- Carry a servo's torque along a robot's forearm to a mitre gear: 33 N m at peak, up to 4,000 rpm. The robot's joint, at its own top speed, asks about 2,500 rpm.
- Measure from the point where the mitre gears' axes cross. A 24 mm shaft passes through that point at right angles.
- Mitre gear: bore 20 mm, from 22 to 38 mm, keyway 6 mm wide, with a 1 mm shim behind it.
- Bearings 6804 (20 x 32 x 7): the front one from 39 to 46 mm, its outer ring pressed into the surrounding tube; the rear one from 843 to 850 mm, its outer ring free to slide.
- Motor coupling: bore 20 mm, from 851.5 to 874.5 mm, keyway 6 mm wide.
- The tube between the bearings turns too, and has a 26 mm bore.
- Greased; 60 a year.

Length and speed govern here, not strength. Between bearings 804 mm apart, a solid 24 mm steel shaft whirls at about 4,500 rpm. At 20 mm throughout it would be about 3,800, below the motor's top speed. So the middle stays at 24 mm, which leaves 1 mm all round in the tube, and only the ends drop to 20 mm. The steps are the bearings' shoulders.

Even so, 4,000 rpm is too near 4,500: at 0.89 of the whirling speed a bow in the shaft swells 1 / (1 - 0.89²) = 4.8 times, and 0.2 mm would all but fill the gap. The drive must therefore be limited to 3,000 rpm, where a bow swells 1.8 times; that still covers the joint's 2,500.

Peak torque shears the ends with about 37 MPa, counted on the 16.5 mm left beside the keyseats, and the 14 mm front key bears 3,300 / (2.5 x 8) = 165 MPa. Tempered 42CrMo4 bright bar of 24 mm carries that, and its middle needs no turning. But such bar can come with a bow of 1 mm in a metre, which would rub in the tube at speed, so after milling the shaft is straightened to a bow of 0.2 mm at most between the bearings.

A circlip in front of the gear holds gear, shim and front bearing at their shoulder with 0.1 mm of play, which the gear's thrust takes up, so the shaft is located there and grows toward the rear. The front seat is 0.01 mm under size because that bearing is already tight outside; the rear seat is 0.01 mm over. The front end stops at 18 mm, 6 mm from the crossing shaft. Both keyseats are milled.

The model, in build123d:

```python
"""J6 shaft. z runs forward, toward the mitre gear; the gears' axes cross at z = 1040, so what lies d from that point is at z = 1040 - d."""

import math
from collections import namedtuple
from build123d import *

def plane_x(x, y=0, z=0, way=1):
    return Plane((x, y, z), (0, 1, 0), (way, 0, 0))


Facing = namedtuple("Facing", "on d opening long", defaults=(0, 0))  # a faced ring, drawn out along -x by long
Pad = namedtuple("Pad", "on side opening corner")  # a faced square
Bore = namedtuple("Bore", "on d depth floor", defaults=(0,))  # floor: the diameter to which its floor is cut; 0 if it has none
Keyway = namedtuple("Keyway", "shaft z width length")
Teeth = namedtuple("Teeth", "module count z0 z1")
STOCK = 4
LEAD = 1
SEAT = 0.01
PITCH = {3: 0.5, 4: 0.7, 5: 0.8, 6: 1, 8: 1.25, 10: 1.5, 12: 1.75, 16: 2, 20: 2.5}
KEYS = {6: (6, 3.5, 2.8), 8: (7, 4, 3.3), 10: (8, 5, 3.3), 12: (8, 5, 3.3)}  # DIN 6885 by width: height, depth in the shaft, depth in the hub
SHAFT_CLIPS = {20: (1.2, 19), 40: (1.75, 37.5), 60: (2, 57), 150: (4, 145)}  # DIN 471: thickness, groove
FOREARM = 1280


def groove(d, z, way, clips=SHAFT_CLIPS):
    """The corners of a circlip's groove whose flank next to the held part lies at z, in rising order."""
    thick, root = clips[d]
    low, high = sorted((z, z + way * (thick + 0.1)))
    return [(d, low), (root, low), (root, high), (d, high)]


def seated(profile, shafts=(), bores=()):
    """A turned outline whose bearing seats have their interference."""
    return [(d + SEAT * ((d in shafts) - (d in bores)), *rest) for d, *rest in profile]


CROSS = -240
APEX = FOREARM + CROSS
SLIP_20 = 20 - SEAT
SMALL_MITRE = Teeth(2.5, 22, 22, 38)
TUBE_END = 39
J6_SHAFT = seated([(0, 166), (20, 166, LEAD), (20, 197), (24, 197, 0.3), (24, APEX - TUBE_END - 7, 0.3), (SLIP_20, APEX - TUBE_END - 7), *((min(d, SLIP_20), z) for d, z in groove(20, APEX - SMALL_MITRE.z0, 1)),
            (SLIP_20, APEX - 18, 0.5), (0, APEX - 18)], [20])
J6_KEYS = [Keyway(20, 178, 6, 18), Keyway(20, APEX - 30, 6, 14)]


def outline(points, on=Plane.XY):
    """A sketch through (x, y, corner): a positive corner is a chamfer, a negative one a radius."""
    ends = []
    for before, here, after in zip(points[-1:] + points[:-1], points, points[1:] + points[:1]):
        p, size = Vector(here[:2]), here[2] if len(here) > 2 else 0
        a, b = ((Vector(q[:2]) - p).normalized() for q in (before, after))
        half = math.radians(a.get_angle(b)) / 2
        leg = size if size >= 0 else -size / math.tan(half)
        ends.append((p + a * leg, p + (a + b).normalized() * (size - size / math.sin(half)) if size < 0 else None, p + b * leg))
    with BuildSketch(on) as sketch:
        with BuildLine():
            for (start, crown, end), following in zip(ends, ends[1:] + ends[:1]):
                if crown is not None:
                    ThreePointArc(start, crown, end)
                elif start != end:
                    Line(start, end)
                Line(end, following[0])
        make_face()
    return sketch.sketch


def turned(profile, on=Plane.XY, mode=Mode.ADD):
    half = outline([(d / 2, *rest) for d, *rest in profile], Plane(on.origin, on.x_dir, -on.y_dir))
    revolve(half, Axis(on.origin, on.z_dir), mode=mode)


def disc(d, z0, z1, bore=0, on=Plane.XY, mode=Mode.ADD):
    turned([(bore, z0), (d, z0), (d, z1), (bore, z1)], on, mode)


def oblong(x0, x1, y0, y1, corner=0):
    return [(x0, y0, corner), (x1, y0, corner), (x1, y1, corner), (x0, y1, corner)]


def prism(points, on, height, taper=0, mode=Mode.ADD):
    extrude(outline(points, on), abs(height), dir=on.z_dir * math.copysign(1, height), taper=taper, mode=mode)


def stadium(d, long, on):
    """A circle at the origin, drawn out along -x."""
    with BuildSketch(on) as sketch:
        with Locations((-long / 2, 0)):
            SlotCenterToCenter(long, d)
    return sketch.sketch


def drill_size(holes):
    return round(holes.d - PITCH[holes.d] + 0.001, 1) if holes.thread else holes.d - 0.3 if holes.reamed else holes.d


def cutter(cut):
    """The metal that a machined feature takes away, about its own origin."""
    with BuildPart() as tool:
        if isinstance(cut, Pad):
            prism(oblong(-cut.side / 2, cut.side / 2, -cut.side / 2, cut.side / 2, -cut.corner), Plane.XY, 2 * STOCK)
        elif isinstance(cut, Facing) and cut.long:
            extrude(stadium(cut.d, cut.long, Plane.XY), 2 * STOCK)
        elif isinstance(cut, Facing):
            disc(cut.d, 0, 2 * STOCK)
        elif isinstance(cut, Bore):
            turned([(0, -cut.depth), (cut.d, -cut.depth), (cut.d, -LEAD), (cut.d + 2 * LEAD + 1, 0.5), (0, 0.5)])
        else:
            core, (wide, deep) = drill_size(cut), cut.sink or (cut.d, 0)
            steps = [(cut.d, -cut.thread), (core, -cut.thread)] if cut.thread else [(cut.d, -cut.depth)] * cut.reamed
            mouth = [(0, 3), (wide, 3), (wide, -deep)] if cut.sink else [(0, 1), (wide, 1)]
            hole = [(cut.d, -deep)] * bool(cut.sink) + steps + [(core, -cut.depth), (0, -cut.depth - (0.3 if cut.reamed else 0.18) * core)] if cut.depth else [(0, -deep)]
            turned(mouth + hole)
    return tool.part


def machine(*cuts):
    for cut in cuts:
        tool = cutter(cut)
        add([cut.on.location * Pos(*spot) * tool for spot in getattr(cut, "spots", [(0, 0)])], mode=Mode.SUBTRACT)


def key_sketch(key, on):
    with BuildSketch(on) as sketch:
        SlotOverall(key.length, key.width, rotation=90)
    return sketch.sketch


def key_seat(key):
    return plane_x(key.shaft / 2 - KEYS[key.width][1], z=key.z)


def keyseats(keys):
    for key in keys:
        extrude(key_sketch(key, key_seat(key)), KEYS[key.width][0], mode=Mode.SUBTRACT)


def lathe_piece(profile, *holes, keys=()):
    with BuildPart() as piece:
        turned(profile)
        machine(*holes)
        keyseats(keys)
    return piece.part


result = lathe_piece(J6_SHAFT, keys=J6_KEYS)
```
